A feeder's lid turns on two short journals, one a side. 8,000 a year are needed.

Datum: the outside of the body's wall, measured outward.

- An M5 rivet nut sits in the wall; its flat head, 10 across, stands 1 proud.
- The lid's skirt is coated steel, from 4.5 to 6, with a hole of 8.4.
- The skirt needs 1 of end play outward, because body and lid vary in width.
- An M5 pan head screw, head 9.5, comes from outside. It must be fully tight while the lid turns freely.
- The journal goes in last, from outside, through the skirt's hole.
- Across the axis it may take 83 N, when the full feeder is lifted by its lid with the latches open.
- Rain and damp; the lid turns a few times a week.

If the screw is to be tight and the lid free, something stiff must stand between screw head and nut. I make it a flanged sleeve in stainless 303, which cuts well and resists rust. It is faced, turned, drilled and parted from bar in one chucking.

The journal is 8 across and 6 long. It starts on the nut's head at 1 and ends at 7, which leaves the skirt its 1 mm. The nut's 10 mm head supports the whole end face. A collar of 11 × 1 holds the skirt on, since it covers the 8.4 hole by 1.3 all round.

The bore is 5.8, not a close fit on M5, so that the fillet under the screw's head does not ride on its edge. A chamfer of 0.3 leads the journal into the skirt. Pressure on the skirt is low: 83 / (8 × 1.52) = 6.8 MPa.

The part in OpenSCAD (millimetres):

```openscad
// Pivot bush. z points outward from z = 0 on the nut's head, which is 1 out from the wall's outside.

$fn = 96;

WIDTH = 300;
LID_W = 312;
SKIRT_OUT = (LID_W - WIDTH) / 2;
PIVOT_HEAD = 1;
BUSH_D = 8;
BUSH_BORE = 5.8;  // the bore clears the fillet under the screw's head
BUSH_CHAMFER = 0.3;
COLLAR_D = 11;
COLLAR_L = 1;
END_PLAY = 1;  // at each skirt, for the scatter of the lid's and the body's widths
JOURNAL_L = SKIRT_OUT + END_PLAY - PIVOT_HEAD;

module bush() {
    rotate_extrude()
        polygon([
            [BUSH_BORE / 2, 0],
            [BUSH_D / 2 - BUSH_CHAMFER, 0],
            [BUSH_D / 2, BUSH_CHAMFER],
            [BUSH_D / 2, JOURNAL_L],
            [COLLAR_D / 2, JOURNAL_L],
            [COLLAR_D / 2, JOURNAL_L + COLLAR_L],
            [BUSH_BORE / 2, JOURNAL_L + COLLAR_L]
        ]);
}

bush();
```
